This is the underside of a 43 g folding indoor quadcopter, and it holds the battery and the lower ends of four arm pivots. Positions are from the craft's centre on the floor, x forward. The pack, 23 mm wide with 1.2 mm bevels on its lower edges, slides in from the rear between z 5.25 and 15.8 and stops at x 13.3. Arms turn about upright axes at (±25.7, ±19.3) between z 9.3 and 16, on 3.6 mm eyes, from 61 degrees off the long axis through 117 degrees to the waist. Two 0.6 mm motor leads from each arm pass its pivot on the waist side, roll into a loop there when the arm folds, and rise along the outside of the shell's side wall. A frame lies on top at z 16 and is held by 1.7 mm screws on the pivot axes. Screws with 2.7 mm heads at (26.3, ±6.2) and (-27, ±7.5) are driven from below. Two 3 mm lamps look forward at y ±3, z 14.45. Head-on knocks of about 2 N fold the arms; sideways ones push them beyond their open position. The pack must cool in flight. We need 200,000 a year.

The shell has to guide a pack and carry four pivots in one piece, so it is an ABS moulding with a 1 mm floor and side walls of 1.0 to 1.2 mm.

Ribs 23.2 mm apart centre the pack, and two more stop it at the front. Bevelled floor edges match the pack's, so an upside-down pack stops at the mouth. A 35 x 18.5 mm window in the belly cools the pack and lets a thumb push it back.

The lugs are 1.2 mm thick, each with a gusset below and R0.5 corners at the wall, where knocks bend them. Each carries a 3.5 mm boss with a 1.35 mm pilot for the screw. A stop beside the boss meets the open arm, and a 2.7 mm post meets the folded one. Holes of 3.4 mm pass the screw heads and driver.

CAD program (CadQuery, mm):

```python
"""Lower shell."""

import math
import cadquery as cq

DRAFT = 1.0
WALL = 1.0  # ABS mouldings
CORNER_R = 0.5
SMOOTH = "smooth"  # an outline runs through such a point without a corner
PIVOT_X, PIVOT_Y = 25.7, 19.3
ARM_ANGLE = 61
FOLD = 117  # toward the waist
BELLY = 4.2
LUG_FLOOR = 9.3
DECK = 16
END_PLAY = 0.05  # over and under an arm
ARM_SEAM = 11.5
ARM_TOP = DECK - END_PLAY
PIVOT_SCREW = (1.7, 6, 3.2, 1.4, 1.35, 1.9)
SHELL_SCREWS = [(x, s * y) for x, y in ((26.3, 6.2), (-27, 7.5)) for s in (1, -1)]
LUG = [(-10.2, -6.7), (4, -6.7), (5, 0.6), (4.1, 2.4), (2, 4.3, SMOOTH), (-0.8, 4.75), (-3.9, 3.75)]
PIVOT_D = 3.5
PIVOT_SPIGOT = 0.4
TAIL_X = -33.5
TUB = [(BELLY, 10.8, 31.2), (6.1, 12.7, 33.3), (LUG_FLOOR, 13, 36.5), (DECK, 12.94, 36.4)]
TUB_ROOM = [(BELLY + WALL, 10.4, 30.8), (6.5, 11.7, 32.2), (LUG_FLOOR, 11.85, 35.2), (DECK + 1, 11.92, 35.4)]
LOWER_LUG, STOP_TOP, DRIVER_HOLE = 1.2, ARM_SEAM - 0.2, 3.4
BOLLARD_AT, BOLLARD_R = 6.6, 1.35  # stops the folded arm so far from its pivot, and keeps the leads against the wall
GUIDE_XS = (-31, -9, 6)
BELLY_WINDOW_X, BELLY_WINDOW = -6.5, (35, 18.5)  # the pack cools through it, and a thumb pushes it back
NOSE_VENTS, NOSE_VENT = (17, 21), (2.2, 15)
LAMP_X = 31.8
LAMP_Y = 3
LAMP_D = 3
LAMP_Z = DECK - LAMP_D / 2 - 0.05
ARM_HALF = 3.25
COVER_HALF = 3.05
PACK_FRONT = 13.3
PACK_HALF = 11.5


def lean(height, degrees=DRAFT):
    return abs(height) * math.tan(math.radians(degrees))


def polar(radius, degrees):
    return radius * math.cos(math.radians(degrees)), radius * math.sin(math.radians(degrees))


def turned(x, y, degrees):
    c, s = polar(1, degrees)
    return x * c - y * s, x * s + y * c


def both_sides(half):
    return [*half, *((p[0], -p[1], *p[2:]) for p in reversed(half) if p[1])]


def rectangle(x0, x1, y0, y1):
    return [(x0, y0), (x1, y0), (x1, y1), (x0, y1)]


def outline(points, inset, z):
    """A closed outline at height z, drawn in by inset: lines between corners, arcs through the smooth points."""
    flat = [cq.Vector(p[0], p[1], z) for p in points]
    sides = [(b - a).normalized() for a, b in zip(flat, flat[1:] + flat[:1])]
    inward = cq.Vector(0, 0, math.copysign(1, sum(a.cross(b).z for a, b in zip(sides, sides[1:] + sides[:1]))))
    moved = [p + inward.cross(a + b) * (inset / (1 + a.dot(b))) for p, a, b in zip(flat, sides[-1:] + sides, sides)]
    corners, edges = [k for k, p in enumerate(points) if len(p) == 2] + [len(points)], []
    for a, b in zip(corners, corners[1:]):
        run = (moved + moved[:1])[a:b + 1]
        edges.append(cq.Edge.makeLine(*run) if len(run) == 2 else cq.Edge.makeThreePointArc(*run))
    return cq.Wire.assembleEdges(edges)


def prism(points, z0, z1, draft=DRAFT):
    """The outline from z0 to z1, narrowing toward z1 by the draft."""
    return cq.Solid.makeLoft([outline(points, 0, z0), outline(points, lean(z1 - z0, draft), z1)], True)


def post(x, y, radius, z0, z1, draft=DRAFT):
    """A round boss, pin or hole from z0 to z1, narrowing toward z1."""
    return cq.Solid.makeCone(radius, radius - lean(z1 - z0, draft), abs(z1 - z0), cq.Vector(x, y, z0), cq.Vector(0, 0, z1 - z0))


def lead_in(x, y, radius, z, way, size=0.25):
    """The chamfer at the mouth of a hole that runs from z up (way 1) or down (-1)."""
    return post(x, y, radius + size, z, z + way * (size + 0.1), 45)


def left_and_right(*solids):
    return [s for one in solids for s in (one, one.mirror("XZ"))]


def at_lugs(*solids):
    """What is drawn about the front left pivot, at all four."""
    front = left_and_right(*(s.translate(cq.Vector(PIVOT_X, PIVOT_Y, 0)) for s in solids))
    return cq.Workplane().newObject(front + [s.mirror("YZ") for s in front])


def tub(rows, tail=TAIL_X - 3):
    plans = [(z, both_sides([(tail, half), (nose - 7.5, half), (nose - 0.7, half - 4.4), (nose, 0, SMOOTH)])) for z, half, nose in rows]
    return cq.Solid.makeLoft([outline(plan, 0, z) for z, plan in plans], True)


def bay():
    """The room in the lower shell, open at the top and the tail, with its corners rounded."""
    room = cq.Workplane(obj=tub(TUB_ROOM, TAIL_X - 4)).clean()
    return room.edges().filter(lambda e: e.Center().x > TAIL_X and e.Center().z < DECK).fillet(CORNER_R)


def behind_tail():
    """All that lies behind the lower shell's raked rear end."""
    side = [(TAIL_X - 0.6, BELLY), (TAIL_X + 0.6, 2 * DECK - BELLY), (-90, 2 * DECK - BELLY), (-90, BELLY)]
    return cq.Workplane("XZ").polyline(side).close().extrude(60, both=True)


def bollard_place():
    return turned(BOLLARD_AT, ARM_HALF + BOLLARD_R - lean(ARM_TOP - LUG_FLOOR, 0.6), ARM_ANGLE + FOLD)


def lug_fittings():
    """What stands on a lower lug: pivot boss, the open arm's stop with its web, and the bollard. Between them lies the pocket for the leads' loop."""
    root, top = TUB[2][1] - PIVOT_Y - 0.4, DECK + PIVOT_SPIGOT
    open_stop = [turned(3.55, -COVER_HALF, ARM_ANGLE), turned(1.2, -COVER_HALF, ARM_ANGLE), (3.3, -1.5), (3.2, -4.2), (4.25, -4.2), (4.95, 0.6)]
    web = [(3.3, -3.6), (2.9, root), (3.9, root), (4.35, -3.6)]
    return [post(0, 0, PIVOT_D / 2, LUG_FLOOR, top - 0.3, 0.6), post(0, 0, PIVOT_D / 2 - lean(top - 0.3 - LUG_FLOOR, 0.6), top - 0.3, top, 35),
            cq.Workplane(origin=(0, 0, LUG_FLOOR)).polyline(open_stop).close().extrude(STOP_TOP - LUG_FLOOR).val(),
            prism(web, LUG_FLOOR, DECK, 0.6), post(*bollard_place(), BOLLARD_R, LUG_FLOOR, DECK, 0.6)]


def lug_cove():
    """The rounded corner between a lower lug's top and the bay's wall, from the lug's edge to the web."""
    foot, head = (half - PIVOT_Y for _, half, _ in TUB[2:])
    section = (
        cq.Sketch()
        .polygon([(foot - 0.4, LUG_FLOOR - 0.4), (foot + 1, LUG_FLOOR), (foot, LUG_FLOOR), (head, DECK), (foot - 0.4, LUG_FLOOR - 0.4)])
        .vertices(cq.selectors.NearestToPointSelector((foot, LUG_FLOOR, 0)))
        .fillet(CORNER_R)
        .reset()
    )
    cove = cq.Workplane("YZ", origin=(3.2, 0, 0)).placeSketch(section).extrude(-15)
    return cove.intersect(prism(LUG, LUG_FLOOR, LUG_FLOOR + CORNER_R)).val()


def make_lower_shell():
    floor = BELLY + WALL
    ribs = []
    for x in GUIDE_XS:  # centre the pack
        ribs += left_and_right(prism(rectangle(x - 0.6, x + 0.6, PACK_HALF + 0.1, 12.6), floor, DECK - 2, 0.6))
    ribs += left_and_right(prism(rectangle(PACK_FRONT - 0.05, PACK_FRONT + 1.15, 7.5, 12.6), floor, DECK - 2, 0.6))  # stop the pack
    ribs.append(prism(rectangle(LAMP_X - 1.15, LAMP_X + 0.05, -5, 5), floor, LAMP_Z - 0.5, 0.6))  # backs the lamps' flanges
    ribs = cq.Workplane(obj=cq.Compound.makeCompound(ribs)).intersect(tub([(z - 0.3, half + 0.4, nose + 0.3) for z, half, nose in TUB_ROOM]))
    gusset = (
        cq.Workplane("YZ", origin=(-2.6, 0, 0))
        .polyline([(-7, LUG_FLOOR - 0.5), (1, LUG_FLOOR - 0.5), (1, LUG_FLOOR - LOWER_LUG), (-7, LUG_FLOOR - LOWER_LUG - 2.4)])
        .close()
        .extrude(WALL)
        .val()
    )

    shell = cq.Workplane(obj=tub(TUB)).clean().union(at_lugs(prism(LUG, LUG_FLOOR, LUG_FLOOR - LOWER_LUG, 12)))
    under_lugs = shell.edges().filter(lambda e: abs(e.Center().z - (LUG_FLOOR - LOWER_LUG)) < 0.01)
    shell = under_lugs.filter(lambda e: e.Length() > 10 and abs(e.Center().y) < TUB[2][1]).fillet(CORNER_R)  # their roots along the wall
    shell = (
        shell.union(at_lugs(lug_cove(), gusset))
        .union(at_lugs(*lug_fittings()))
        .cut(bay())
        .cut(behind_tail())
        .union(ribs)
        .cut(at_lugs(post(0, 0, PIVOT_SCREW[4] / 2, DECK + PIVOT_SPIGOT, LUG_FLOOR + 1, 0.6),
                     lead_in(0, 0, PIVOT_SCREW[4] / 2, DECK + PIVOT_SPIGOT, -1, 0.15)))
    )

    window = cq.Workplane(origin=(BELLY_WINDOW_X, 0, BELLY)).rect(*BELLY_WINDOW).extrude(WALL).edges("|Z").fillet(3)
    vents = (
        cq.Workplane(origin=(0, 0, BELLY))
        .pushPoints([(x, 0) for x in NOSE_VENTS])
        .slot2D(NOSE_VENT[1], NOSE_VENT[0], 90)
        .extrude(WALL)
    )
    # ways for the shell screws and their driver
    driver_holes = cq.Workplane(origin=(0, 0, BELLY)).pushPoints(SHELL_SCREWS).circle(DRIVER_HOLE / 2).extrude(WALL)
    lamps = (
        cq.Workplane("YZ", origin=(LAMP_X + 2, 0, 0))
        .pushPoints([(LAMP_Y, LAMP_Z + 2), (-LAMP_Y, LAMP_Z + 2)])
        .slot2D(4 + LAMP_D + 0.1, LAMP_D + 0.1, 90)
        .extrude(4)
    )
    return shell.cut(window).cut(vents).cut(driver_holes).cut(lamps)


result = make_lower_shell()
```
